This small part joins a propeller to its steel shaft on a toy quadcopter. Let the top face of the upper bronze bush be z = 0.

The shaft is 1.5 mm, ground, and ends at z 7.5. Its last 4.5 mm has a flat 0.25 mm deep. The shaft is pushed up through the bush from below, so your part goes on afterwards, from above. At rest it carries the rotor's weight on the bush face and must slide there quietly.

The propeller's hub stands at z 8.3. Its bore is 3.4 mm across, narrows slightly and is 10.5 mm deep; a cone 0.4 mm deep opens its mouth to 4.0 mm. A 1.4 x 5 tapping screw crosses the hub 3.0 mm above its foot and must bite in your part. Between bush and propeller you pass a 5.4 mm hole in the cover.

Torque is 5.5 mN·m in use and 8.2 at worst, with 0.5 N of lift, at 5,500 rpm. Quantity: 400,000 a year.

Torque must pass from a thin shaft without slip, and the lower face must slide on bronze. Acetal does both. It is stiff, keeps its grip and runs well on metal.

The bore is 1.44 mm, so it presses 0.06 mm tight on the shaft and carries the 0.5 N of lift. A flat in the bore keys on the shaft's flat over 4.2 mm. At 8.2 mN·m the force on half the flat is 8.2 / 0.37 = 22 N. Over 0.56 × 4.2 mm that is about 9 MPa on average and twice that at the edge, which acetal bears. A cone at the mouth starts the shaft.

The body is 4.4 mm across, 0.5 mm clear of the cover's hole, and 8.3 mm long to form the propeller's shoulder. Above it a 3.2 mm peg, 7 mm long, enters the hub. The shoulder is 4.2 mm across, so the hub stands on a ring 0.1 mm wide round its cone; that bears a light propeller, which the screw holds. A 1.1 mm cross hole lets the screw cut its thread. One side core in the mould forms it.

The model, in CadQuery:

```python
"""Drive sleeve."""

import cadquery as cq

PILOT_D = 1.1
PRESS = 0.06
TOWER_TOP = 12
BUSH_PROUD = 0.2
SHAFT_D = 1.5
SHAFT_L = 28
SHAFT_Z = -8.3
FLAT_DEPTH = 0.25
FLAT_L = 4.5
SLEEVE_Z = TOWER_TOP + BUSH_PROUD  # the bush's top face, z = 0 of this part; it, TOWER_TOP and SHAFT_Z count from the seam of the aircraft's shells
SLEEVE_D, SLEEVE_L, SLEEVE_PEG_D, SLEEVE_PEG_L = 4.4, 8.3, 3.2, 7
CROSS_SCREW_Z = 3

top, depth = SLEEVE_L + SLEEVE_PEG_L, SHAFT_Z + SHAFT_L - SLEEVE_Z

sleeve = (
    cq.Workplane("XZ")
    .polyline([(0, 0), (SLEEVE_D / 2, 0), (SLEEVE_D / 2 - 0.1, SLEEVE_L), (SLEEVE_PEG_D / 2, SLEEVE_L), (SLEEVE_PEG_D / 2 - 0.07, top - 0.4), (SLEEVE_PEG_D / 2 - 0.4, top), (0, top)])
    .close()
    .revolve(360, (0, 0, 0), (0, 1, 0))
)
sleeve = sleeve.cut(cq.Workplane("XY").circle((SHAFT_D - PRESS) / 2).extrude(depth))

# keys on the shaft's flat
key = (
    cq.Workplane("XY")
    .box(2 * FLAT_DEPTH, SHAFT_D, FLAT_L - 0.3, centered=(True, True, False))
    .translate((SHAFT_D / 2, 0, depth - FLAT_L + 0.3))
)
sleeve = sleeve.union(key)

lead_in = cq.Workplane("XY").circle((SHAFT_D + 0.4) / 2).extrude(0.3, taper=40)
cross_hole = (
    cq.Workplane("XZ", origin=(0, 0, SLEEVE_L + CROSS_SCREW_Z))
    .circle(PILOT_D / 2)
    .extrude(SLEEVE_D / 2, both=True)
)
sleeve = sleeve.cut(lead_in).cut(cross_hole)

result = sleeve
```
